A welded steel air box on a converter's shell ends in a flat, open mouth. Its walls are 10 mm thick and measure 780 x 680 mm outside. The mouth needs a rim on which a flat cover and a 3 mm gasket can be fastened tight against air at 34 kPa, and from which the cover can be taken off for each relining. The inside must stay clear to the walls, and one fitter has to be able to do that from the front. Six a year are wanted.

I make a flat ring of 15 mm S235 plate, cut in one piece and welded to the walls. Its opening is 760 x 660 mm, flush with their inner faces, and its outside is 880 x 780 mm, so 50 mm stands out all round.

Sixteen M12 threads are tapped through that rim, so no nuts are needed behind it. They lie 28 mm outside the walls, which leaves room for the weld, and 22 mm from the edge. They are 209 mm apart along the width and 184 mm up the sides.

If the air got as far as the screws, it would push with 0.034 × 836 × 736 = 21 kN, or 1.3 kN a screw. The screws' number is there to press the gasket evenly, not for strength.

The part in FreeCAD (millimetres):

```python
"""Wind box flange."""

import FreeCAD as App
import Part
from FreeCAD import Vector

WIND_W = 780
WIND_H = 680
WIND_T = 10
WIND_RIM = 50
WIND_FLANGE_T = 15
COVER_BOLTS = [(i * (WIND_W + 56) / 4, j * (WIND_H + 56) / 4) for i in range(-2, 3) for j in range(-2, 3) if 2 in (abs(i), abs(j))]
thickness = WIND_FLANGE_T
hole = 12


def rounded_plate(width, height, radius):
    plate = Part.makeBox(width, height, thickness, Vector(-width / 2, -height / 2, 0))
    upright = [e for e in plate.Edges if e.BoundBox.ZLength > thickness / 2]
    return plate.makeFillet(radius, upright)


opening = rounded_plate(WIND_W - 2 * WIND_T, WIND_H - 2 * WIND_T, 5)

holes = [Part.makeCylinder(hole / 2, thickness + 2, Vector(x, y, -1)) for x, y in COVER_BOLTS]

lid = rounded_plate(WIND_W + 2 * WIND_RIM, WIND_H + 2 * WIND_RIM, 20).cut(opening).cut(Part.makeCompound(holes))

result = lid
Part.show(result)
```
